The rear of a furnace's electrical base is open, 470 mm wide and 275 mm high between two posts, and needs a removable cover that lets in cooling air but keeps fingers off mains parts (IP20). From the opening's middle, the posts offer M4 threads 246 mm to each side, 100 mm up and down, and a cord gland on one post begins 272 mm out. The posts and their threads are earthed, and the cover must be earthed through its screws. Two fans, each rated at 135 m³/h in free air, draw through this cover and through side slots of only 42 cm² in all; the room is dry, and 300 covers are needed a year.

Most of the cooling air has to come through this cover, so it carries a large field of slots. It is a flat 1.5 mm DC01 sheet, laser-cut and powder-coated, with no bends.

The 108 slots measure 36 × 4 mm and open 108 × 141 mm² = 152 cm². With the side slots that makes 194 cm², and the fans' full 270 m³/h, or 0.075 m³/s, would enter at about 4 m/s. Through the side slots alone it would need 18 m/s. A slot 4 mm wide stops a finger, for which IP20 allows up to 12.5 mm.

The slot field ends 218 mm from the middle, inside the posts at 235 mm, so no slot is blocked. Webs of 14 and 11 mm are left between slots.

At 510 × 270 mm the sheet laps each post by 20 mm and stays 17 mm short of the gland. Four 4.5 mm holes take the M4 screws, so the wiring can be reached from behind. Round each hole, a seat 10 mm across on the outer face is masked from the powder, so that the 8 mm screw head bears on bare steel and earths the cover.

CAD program (CadQuery, mm):

```python
"""Base back."""

import cadquery as cq

THIN = 1.5
CLEAR = {3: 3.4, 4: 4.5, 5: 5.5, 6: 6.6, 8: 9}
BASE_BACK, BASE_BACK_PITCH = (510, 270), (492, 200)
COVER_SLOT = (36, 4)
COVER_PITCH = (50, 15)


back = (
    cq.Workplane("XY")
    .box(*BASE_BACK, THIN, centered=(True, True, False))
    .edges("|Z")
    .fillet(3)
    .faces(">Z")
    .workplane()
    .rarray(*COVER_PITCH, 9, 12)
    .slot2D(*COVER_SLOT)
    .cutThruAll()
    .faces(">Z")
    .workplane()
    .rarray(*BASE_BACK_PITCH, 2, 2)
    .hole(CLEAR[4])
)

result = back
```
